We need the connector at the top of a prosthetic leg, 300 a year. The wearer's socket clamps it with four M8 set screws, so above the dome it has to be the standard male pyramid: 16 mm across the top, four flanks undercut 14 degrees, about 12 mm tall.

Take the floor of the recess in the aluminium knee housing as z = 0. The recess is 21.2 mm across and, where its wall meets the dome, 1.5 mm deep. Below it is an M14 × 1 hole with 10 mm of thread, 11.5 mm deep in all. A 3 mm pin crosses that hole at z = −8.5, and the pyramid must end up square to it. The housing's dome has a radius of 25 mm about z = −21.1, and the socket's receiver tilts over it, so nothing outside 10 mm radius may stand proud of the dome.

At toe-off the joint bends with 156 N m. It gets sweaty.

The neck between the undercut flanks is only 11.8 mm square. If it took all 156 N m alone, it would see 156,000 / 273 mm³ = 571 MPa. That rules out aluminium, so it is stainless steel 420 tempered to 34 HRC, turned, with the flanks milled by a dovetail cutter. The dome shares the load; fatigue is to be tested. If the flanks met the collar in a sharp corner, a crack would start there, so this corner has a radius of 0.5 mm, from the tip of the cutter.

The stub is tightened to 70 N m, about 28 kN. A 21 mm flange spreads this over 181 mm² of aluminium, or 155 MPa. A plain 16.5 mm collar would press with some 575 MPa and sink in. On the thickest shim, 0.45 mm, the flange's rim ends flush with the dome, and a 2 mm flare leads up to an 18 mm collar. A rim that was flush on the 0.3 mm shim would stand 0.15 mm proud on the thickest, and a tilted receiver would ride on it. So on the 0.3 mm shim the rim lies 0.15 mm under the dome.

The thread runs out in a round relief. Two crossed 3.5 mm holes give four pin positions a turn, 0.25 mm apart on this pitch. A shim under the flange, 0.3 mm nominal, is picked to bring one of them to the pin.

CAD program (build123d, mm):

```python
"""Top pyramid."""

import math
from build123d import *

def tan(angle):
    return math.tan(math.radians(angle))


PYRAMID_FLATS, PYRAMID_D, PYRAMID_FLANK, PYRAMID_UNDERCUT = 16, 19.5, 9, 14
FLANK_ROOT_R = 0.5  # left by the cutter's tip where a flank meets the collar
COLLAR_D, COLLAR_H, CROWN, CROWN_R = 16.5, 2, 0.8, 30
DOME_R, DOME_RISE = 25, 23.6  # the spherical seat, and its centre under the collar
STUB_D = 14
RELIEF_R = 1
TIMING_SHIM = 0.3  # picked from 0.2 to 0.45 in steps of 0.01, so that the tight stub stands square, with one of its two cross holes at the pin
THICKEST_SHIM = 0.45  # on this one the flange's rim is flush with the dome
TOP_THREAD_L, TOP_STUB_L, TOP_PIN_DEPTH = 9, 11, 8.5  # the housing's hole leaves no room for more
TOP_COLLAR_D = 18
FLARE_R = 2
FLANGE_D = 21
FLANGE_SUNK = 2.5  # height of the standard collar's foot over the recess's floor
CROSS_HOLE_D = 3.5


def side(y):
    """The plane of the side view at y: a sketch's x is x, and its y is z."""
    return Plane.XZ.offset(-y)


def front(x):
    """The plane of the front view at x: a sketch's x is y, and its y is z."""
    return Plane.YZ.offset(x)


def outline(points, grow=0):
    """A polygon; a third number rounds that corner."""
    corners = [p[:2] for p in points]
    clockwise = sum(a[0] * b[1] - b[0] * a[1] for a, b in zip(corners, corners[1:] + corners[:1])) < 0
    with BuildSketch() as sketch:
        Polygon(*(corners[::-1] if clockwise else corners), align=None)
        for x, y, *radius in points:
            if radius:
                fillet(sketch.vertices().sort_by_distance((x, y, 0))[0], radius[0])
        if grow:
            offset(amount=grow)
    return sketch.sketch


def disc(diameter, *places):
    with BuildSketch() as sketch:
        with Locations(*(places or [(0, 0)])):
            Circle(diameter / 2)
    return sketch.sketch


def half_section(profile):
    """The section of a turned piece from (diameter, z) points; a third number is the radius of the arc that ends there."""
    with BuildSketch(Plane.XZ) as sketch:
        with BuildLine():
            for a, b in zip(profile[-1:] + profile[:-1], profile):
                ends = (a[0] / 2, a[1]), (b[0] / 2, b[1])
                RadiusArc(*ends, b[2]) if len(b) > 2 else Line(*ends)
        make_face()
    return sketch.sketch


def dome_drop(diameter):
    """How far under the collar the spherical seat has that diameter."""
    return DOME_RISE - math.sqrt(DOME_R ** 2 - diameter ** 2 / 4)


def solid_of(profile):
    """The section of a turned piece without a bore."""
    return half_section([(0, profile[0][1]), *profile, (0, profile[-1][1])])


PYRAMID_H = COLLAR_H + PYRAMID_FLANK
PYRAMID_NECK = PYRAMID_FLATS / 2 - PYRAMID_FLANK * tan(PYRAMID_UNDERCUT)
STUB_CORE = STUB_D - 1.5


def thread_relief(d, core, shoulder, radius=RELIEF_R):
    """The round groove in which a thread runs out before its shoulder."""
    runout = shoulder - radius - math.sqrt(radius ** 2 - (radius - (d - core) / 2) ** 2)
    return [(d, runout), (core, shoulder - radius, radius), (core + 2 * radius, shoulder, radius)]


def stub(length):
    return [(STUB_CORE, -length), (STUB_D, 0.75 - length), *thread_relief(STUB_D, STUB_CORE, TIMING_SHIM)]


def pyramid_blank(z, collar=COLLAR_D):
    # The collar's diameter is turned on past the radius at the flanks' root.
    return [(collar, z + COLLAR_H + 2 * FLANK_ROOT_R), (PYRAMID_D, z + PYRAMID_H - 3), (PYRAMID_D, z + PYRAMID_H - CROWN), (2, z + PYRAMID_H + CROWN, -CROWN_R)]


FLANGE_RIM = FLANGE_SUNK - dome_drop(FLANGE_D) - (THICKEST_SHIM - TIMING_SHIM)
TOP_PYRAMID_PROFILE = [(STUB_CORE, -TOP_STUB_L), *stub(TOP_THREAD_L), (FLANGE_D, TIMING_SHIM), (FLANGE_D, FLANGE_RIM),
                       (TOP_COLLAR_D, FLANGE_RIM + FLARE_R, FLARE_R), *pyramid_blank(FLANGE_SUNK, TOP_COLLAR_D)]
profile = TOP_PYRAMID_PROFILE
seat = FLANGE_SUNK
pin_depth = TOP_PIN_DEPTH

flank = outline([(PYRAMID_NECK, seat + COLLAR_H, FLANK_ROOT_R), (12, seat + COLLAR_H), (12, seat + PYRAMID_H + 1), (PYRAMID_FLATS / 2 + tan(PYRAMID_UNDERCUT), seat + PYRAMID_H + 1)])
with BuildPart() as part:
    revolve(solid_of(profile), Axis.Z)
    for angle in range(0, 360, 90):
        extrude(Rot(0, 0, angle) * (side(0) * flank), 12, both=True, mode=Mode.SUBTRACT)
    for view in (front(0), side(0)):
        extrude(view * disc(CROSS_HOLE_D, (0, -pin_depth)), STUB_D, both=True, mode=Mode.SUBTRACT)

result = part.part
```
